Connect a gearmotor to a wheel, and carry the wheel's load so that the motor doesn't. Zero is the inner bearing's inner face; plus is outward.

Two bearings with 15 mm bores sit at 0 to 7 and 19 to 26, a spacer between them. Their corners clear a radius of 0.3 mm. The motor's 8 mm shaft comes from inside and ends at +16; its flat, 3 mm from centre, runs from +1. The gearbox face is at -4. A fixed lip with a 20 mm hole lies at 26 to 28. A V-ring for an 18 mm shaft presses on it and takes the space to 32.5. The wheel's face is at 37.5, with a 16 mm pilot bore, four M4 holes on a 26 mm circle and a hole for a 3 mm pin at radius 13. A rubber plug for a 9 mm hole, 6 mm long under its head, closes any bore that opens at the outer end.

Screw heads, 5.5 mm wide, centred 20.2 mm from the axis behind the hub, must stay reachable with the wheel off.

Loads: 5.4 N m, and 400 N at +43.5 (950 N in a snatch). Damp ducts. 160 a year.

One turned piece in 303 stainless does it: the steel machines freely, doesn't need plating in damp air, and holds threads that are used at every wheel change.

The journal takes both bearings with a light press. They seat against an 18 mm collar, which also carries the V-ring, and a circlip groove behind the inner one locks them. An undercut to 14.5 mm clears the bearing's corner. It is the weak section, with a 9 mm bore inside: a snatch gives 950 × 18.6 = 17.7 N m on 255 mm³, or 69 MPa.

The D-bore is broached right through, so chips have a way out. The 9 mm bore beyond it then takes the rubber plug, which keeps the damp out. About 14 mm of flat works, and at 5.4 N m its edge sees 3 × 5,400 / (14 × 7) = 165 MPa.

The wheel flange is 34 mm across, which lets a driver pass to the screws behind. It is 5 mm thick, tapped M4. The pin alone would carry the torque at 59 MPa.

CAD program (build123d, mm):

```python
"""Hub. z = 0 is the inner bearing's inner face. The D-bore is broached right through, and the gearmotor's shaft slides in it."""

import math
from build123d import *

LEAD_IN = 0.4
DOWEL_TIGHT = 2.98
SLIP = 0.04  # play of a pilot
DRILL_POINT = 140
WHEEL_PCD = 26
WHEEL_SCREW_ANGLE = 45
WHEEL_PILOT_D = 16
SHAFT_D = 8
SHAFT_FLAT = 3
BEARING_BORE = 15
BEARING_W = 7
JOURNAL_TIGHT = 0.01
UNDERCUT_W, UNDERCUT = 1.1, 0.25  # at the collar, since the bearings' corners clear R0.3 at most
SPACER_L = 12
HOUSING_LIP = 2
CIRCLIP_GROOVE_D = 14.3
CIRCLIP_GROOVE_W = 1.1
HUB_TAIL = 2.5
COLLAR_D = 18
V_RING_W = 4.5
HUB_D = 34
HUB_T = 5
HUB_PILOT_L = 2
HUB_LEAD_IN_D, HUB_MOUTH_D, HUB_MOUTH_L, D_BORE_L, D_BORE_PLAY = 9, 8.1, 4, 15, 0.06
HUB_RELIEF_D = 9
BEARING_STACK = 2 * BEARING_W + SPACER_L
HOUSING_L = BEARING_STACK + HOUSING_LIP
FLANGE_AT = HOUSING_L + V_RING_W  # along the hub, from the inner bearing's inner face
HUB_END = FLANGE_AT + HUB_T + HUB_PILOT_L
HUB_RELIEF_L = HUB_TAIL + HUB_END - HUB_MOUTH_L - D_BORE_L
DOWN = (Align.CENTER, Align.CENTER, Align.MAX)


def circle(diameter, start=0):
    """Four places on a bolt circle."""
    angles = [math.radians(start + 90 * k) for k in range(4)]
    return [(diameter / 2 * math.cos(a), diameter / 2 * math.sin(a)) for a in angles]


def facing(point, way):
    """A place whose z axis points the given way, out of the face."""
    return Plane(origin=point, z_dir=way).location


def drilled(d, depth):
    """A blind hole with the drill's point."""
    point = d / 2 / math.tan(math.radians(DRILL_POINT / 2))
    Hole(d / 2, depth)
    with Locations((0, 0, -depth)):
        Cone(0, d / 2, point, align=DOWN, mode=Mode.SUBTRACT)


def section(points):
    """Half the section of a round piece, as (radius, z) points."""
    with BuildSketch(Plane.XZ) as half:
        with BuildLine():
            Polyline(*points, close=True)
        make_face()
    return half.sketch


def d_shape(play=0):
    """The gearmotor shaft's section, its flat toward +x."""
    with BuildSketch() as shape:
        Circle((SHAFT_D + play) / 2)
        with Locations((SHAFT_FLAT + play / 2, 0)):
            Rectangle(SHAFT_D, SHAFT_D, align=(Align.MIN, Align.CENTER), mode=Mode.SUBTRACT)
    return shape.sketch


DRIVE_PIN = (-WHEEL_PCD / 2, 0)

journal, groove, collar = (BEARING_BORE + JOURNAL_TIGHT) / 2, CIRCLIP_GROOVE_D / 2, COLLAR_D / 2
flange, pilot = HUB_D / 2, (WHEEL_PILOT_D - SLIP) / 2
face, end = FLANGE_AT + HUB_T, HUB_END
undercut, seat_end = BEARING_BORE / 2 - UNDERCUT, BEARING_STACK - UNDERCUT_W
with BuildPart() as hub:
    revolve(section([(0, -HUB_TAIL), (journal - LEAD_IN, -HUB_TAIL), (journal, LEAD_IN - HUB_TAIL), (journal, -CIRCLIP_GROOVE_W),
                     (groove, -CIRCLIP_GROOVE_W), (groove, 0), (journal, 0), (journal, seat_end), (undercut, seat_end),
                     (undercut, BEARING_STACK), (collar, BEARING_STACK),
                     (collar, FLANGE_AT), (flange - LEAD_IN, FLANGE_AT), (flange, FLANGE_AT + LEAD_IN), (flange, face - LEAD_IN),
                     (flange - LEAD_IN, face), (pilot, face), (pilot, end - LEAD_IN), (pilot - LEAD_IN, end), (0, end)]), Axis.Z)
    with Locations(facing((0, 0, -HUB_TAIL), (0, 0, -1))):
        Cone(0, HUB_LEAD_IN_D / 2, HUB_LEAD_IN_D / 2, align=DOWN, mode=Mode.SUBTRACT)
        drilled(HUB_MOUTH_D, HUB_MOUTH_L)
    with Locations((0, 0, end)):
        Cone(0, HUB_RELIEF_D / 2 + LEAD_IN, HUB_RELIEF_D / 2 + LEAD_IN, align=DOWN, mode=Mode.SUBTRACT)
        drilled(HUB_RELIEF_D, HUB_RELIEF_L)
    extrude(d_shape(D_BORE_PLAY), amount=end, mode=Mode.SUBTRACT)
    with Locations(*circle(WHEEL_PCD, WHEEL_SCREW_ANGLE)):
        Hole(4 / 2)
    with Locations(DRIVE_PIN):
        Hole(DOWEL_TIGHT / 2)

result = hub.part
```
